The wiring room of a robot tool changer's power housing is closed by a flat end plate, and the joint must keep out oil mist and dust. The housing's end face is 144 × 60 mm, with a centred opening of 120 × 52 mm whose corners have a 10 mm radius. The end plate is 142 × 58 mm.

Four M4 screws, 130 × 46 mm apart, draw the plate up on steel washers, 9 mm wide and 0.8 mm thick. The washers fix the gap, so the seal must not hold the plate off them. It would help if they stayed in place while the plate is being fitted. Fitters will open the joint now and then for repairs. There is no pressure difference.

With no pressure to hold, a soft closed-cell foam is enough, and it closes under four small screws. It must be of nitrile rubber (NBR), because the common EPDM foam swells in oil. It is cut flat from sheet.

The sheet is 1.2 mm thick for a gap of 0.8 mm, so it is squeezed by a third. The washers stop the plate there, and the foam cannot be crushed by an overtightened screw.

Outline and opening follow the end plate and the housing: 142 × 58 mm outside, 120 × 52 mm inside. That leaves strips 3 mm wide along the long sides and 11 mm at the ends.

The four holes are 8.3 mm wide, less than the washers' nominal 9 mm, so that these stick in the foam during assembly. Holes of 8.9 mm would fail with small washers: a standard one may measure only 8.64 mm, and would then lie 0.26 mm loose. At 8.3 mm, even the smallest washer is 0.34 mm too wide for its hole. About 2.4 mm of foam remains between each hole and the opening's rounded corner, so the seal runs unbroken inside the screws.

The part in CadQuery (millimetres):

```python
"""Master gasket."""

import cadquery as cq

MASTER, TOOL = 1, -1
MODULE_W = 144
RIM = {MASTER: 60, TOOL: 48}
CAVITY_W = 120
CAVITY_WALL = 4
CAVITY_R = 10
MOUTH_H = {s: RIM[s] - 2 * CAVITY_WALL for s in RIM}
GASKET_T = 1.2
GASKET_HOLE = 8.3  # grips even the smallest standard M4 washer, of 8.64
END_PLATE_INSET, END_PLATE_R, END_SCREW_EDGE = 1, 1, 6


def grid(across, along, y=0):
    return [(i * across / 2, y + k * along / 2) for i in (-1, 1) for k in (-1, 1)]


END_PLATE = {s: (MODULE_W - 2 * END_PLATE_INSET, RIM[s] - 2 * END_PLATE_INSET) for s in RIM}
END_SCREWS = {s: tuple(size - 2 * END_SCREW_EDGE for size in END_PLATE[s]) for s in RIM}
side = MASTER

mouth = (
    cq.Workplane("XY")
    .rect(CAVITY_W, MOUTH_H[side])
    .extrude(GASKET_T)
    .edges("|Z")
    .fillet(CAVITY_R)
)

result = (
    cq.Workplane("XY")
    .rect(*END_PLATE[side])
    .extrude(GASKET_T)
    .edges("|Z")
    .fillet(END_PLATE_R)
    .cut(mouth)
    .cut(
        cq.Workplane("XY")
        .pushPoints(grid(*END_SCREWS[side]))
        .circle(GASKET_HOLE / 2)
        .extrude(GASKET_T)
    )
)
```
